After a power cut, a wafer loader's arm may be left inside the cassette. Someone must be able to wind it out by hand through a side hatch. Heights are from the lower end of the arm motor's upright shaft.
- Shaft: 5 mm, with a flat 2 mm from its axis.
- A belt pulley on the same shaft begins 12.5 mm up.
- The hatch reaches from 16 mm below to 66 mm above the shaft's end. The cover's inner face is 66.8 mm from the axis.
- Toward the rear, the wheel may pass through slots in two walls, open from 6 to 14 mm up. All round, 60 mm of radius is free.
- The arm's whole stroke is 86° of its crank, geared 60:16 to the motor.
- Turning by hand takes at most 0.26 N·m. In normal work the wheel turns with the motor.
- Dry clean room, bare fingers or gloves.
- Quantity: 120 a year.

Fingers reach the rim from the side, so the wheel should come as close to the hatch as the walls allow. A radius of 58 mm keeps 2 mm from the wall slots and puts the rim 9 mm behind the cover. The force there is at most 0.26 N·m / 0.058 m = 4.5 N. The whole stroke takes 86° × 60/16 = 322°, less than one turn.

It is turned from aluminium 6061-T6. The disc is 4 mm thick and lies 8 to 12 mm above the shaft's end, with 2 mm of room on each side in the slots and 0.5 mm below the pulley. The hub therefore hangs below the disc. It is 14 mm across, which gives an M3 set screw 4.5 mm of thread in front of the shaft's flat.

Ninety shallow flutes, 0.7 mm deep, give gloved fingers a grip. A 7 mm hole near the rim is too small for a finger, but a hex key put in it offers another hold. The key must come out before the hole reaches a wall slot, where there is only 2 mm of room. The disc also has a window.

The edges of rim, flutes, hole and window are broken by about 0.3 mm. Left sharp, and with the burrs that milling the flutes leaves where fingers push, they can cut gloves and skin. The rim is chamfered on the lathe. After the flutes, a wider and shallower cut of 7 mm diameter takes off their upright edges, and a chamfer cutter breaks the edges of flutes, hole and window on both faces. The drawing also asks for no burrs.

The part in FreeCAD (millimetres):

```python
"""Hand wheel. Turns the arm by hand through the hatch.

z = 0 is the disc's lower face, 8 mm above the lower end of the motor's shaft.
"""

import math
import FreeCAD as App
import Part
from FreeCAD import Vector

WHEEL_R = 58
WHEEL_T = 4
FLUTES, FLUTE_D, FLUTE_R, FINGER_HOLE_R = 90, 3.175, WHEEL_R + 0.9, WHEEL_R - 10
EDGE = 0.3  # edges that fingers touch are broken by this much
MOUTH_D, MOUTH_R = 7, WHEEL_R + 3.1  # a wider, shallower cut that breaks the flutes' upright edges
UP = Vector(0, 0, 1)
RIGHT = Vector(1, 0, 0)


def polar(r, degrees):
    return Vector(r * math.cos(math.radians(degrees)), r * math.sin(math.radians(degrees)), 0)


def drill(shape, points, way, d, depth):
    return shape.cut([Part.makeCylinder(d / 2, depth, p, way) for p in points])


def countersink(shape, points, d):
    """Breaks the edges of holes on both faces of the disc."""
    ends = [(p + UP * z, UP * s) for p in points for z, s in ((0, 1), (WHEEL_T, -1))]
    return shape.cut([Part.makeCone(d / 2 + EDGE, d / 2 - EDGE, 2 * EDGE, p, way) for p, way in ends])


def fluted_wheel():
    disc = Part.makeCylinder(WHEEL_R, WHEEL_T)
    disc = disc.makeChamfer(EDGE, [e for e in disc.Edges if e.BoundBox.ZLength < EDGE])
    hub = Part.makeCylinder(7, 8, Vector(0, 0, -8))
    wheel = disc.fuse(hub).removeSplitter()
    wheel = drill(wheel, [Vector(0, 0, -8)], UP, 5, 8 + WHEEL_T)
    flutes, mouths = [[polar(r, 360 / FLUTES * k) for k in range(FLUTES)] for r in (FLUTE_R, MOUTH_R)]
    wheel = drill(wheel, flutes, UP, FLUTE_D, WHEEL_T)
    for first in (0, 1):  # every other one, as neighbours overlap outside the rim
        wheel = drill(wheel, mouths[first::2], UP, MOUTH_D, WHEEL_T)
    return countersink(wheel, flutes, FLUTE_D)


wheel = fluted_wheel()
wheel = drill(wheel, [Vector(FINGER_HOLE_R, 0, 0)], UP, 7, WHEEL_T)

# window
corners = [polar(r, angle) for r, angle in ((38, 27), (52, 27), (52, 52), (38, 52))]
window = Part.Face(Part.makePolygon(corners + corners[:1])).extrude(Vector(0, 0, WHEEL_T))
window = window.makeFillet(2.5, [e for e in window.Edges if e.BoundBox.ZLength > WHEEL_T / 2])
wheel = wheel.cut(window)

# edges of hole and window on both faces
edges = [e for e in wheel.Edges if e.BoundBox.ZLength < EDGE and 30 < math.hypot(e.CenterOfMass.x, e.CenterOfMass.y) < 55]
wheel = wheel.makeChamfer(EDGE, edges)

wheel = drill(wheel, [Vector(0, 0, -4)], RIGHT, 3, 8)

result = wheel
Part.show(result)
```
